A tilt table has a long sheet-metal cover along each side of the leg bay. The foot end of each is open and needs closing, at the height of staff's shins and hands.

- Seen from the end, the cover's face is 100 wide. Its outside corners have a radius of 4 at the inner edge and 18 at the outer one.
- The cover's outer wall is 111 deep and its inner lip 14 deep. The sheet is 2 mm steel.
- A 2 mm steel trim is welded onto the outside of the outer wall, from 20 below the face to the wall's lower edge. It ends level with the cover's open end.
- A frame tube ends 5 inside the opening, 30 to 60 from the inner edge and 17 to 97 below the face. Its raw end must not be reachable from the foot end.
- Left and right covers are mirror images.
- No load beyond knocks; wiped daily with disinfectant.
- 300 a year.

A flat plate does this. I cut it by laser from 2 mm DC01, the cover's own sheet, so that the two weld evenly and take the same powder coat.

It sits on the end of the cover, not inside it. Its outline follows the outside of the section, 100 wide with corners of 4 and 18, so the seam can be dressed flush, and must be before the trim goes on. Along the face and the lip that leaves no ledge for dirt. On the outer wall the trim's end still stands 2 proud of the plate's edge, from 20 below the face down, and the cloth has to follow that step.

The lip is only 14 deep, but the plate runs the full 111 over its whole width. That hides the end of the frame tube, which reaches down to 97. The free lower corner at the inner edge is rounded to 10 because hands and cloths pass there. The one at the outer wall needs only 2.

Without holes or folds the plate has no hand: turned over, the same blank closes the other cover.

CAD program (FreeCAD, mm):

```python
"""Cover end, drawn face down: x runs from the inner edge, y from the face to the lower edge."""

import FreeCAD as App
import Part
from FreeCAD import Vector

SHEET = 2
COVER_X = (200, 300)
COVER_W = (-54, 57)
COVER_R = 16


def make_cover_end():
    width, depth = COVER_X[1] - COVER_X[0], COVER_W[1] - COVER_W[0]
    end = Part.makeBox(width, depth, SHEET)
    # (x, y, corner radius)
    corners = [(0, 0, 2 * SHEET), (width, 0, COVER_R + SHEET), (width, depth, 2), (0, depth, 10)]
    for x, y, radius in corners:
        middle = Vector(x, y, SHEET / 2)
        edges = [e for e in end.Edges if e.CenterOfMass.distanceToPoint(middle) < 1e-4]
        end = end.makeFillet(radius, edges)
    return end


result = make_cover_end()
Part.show(result)
```
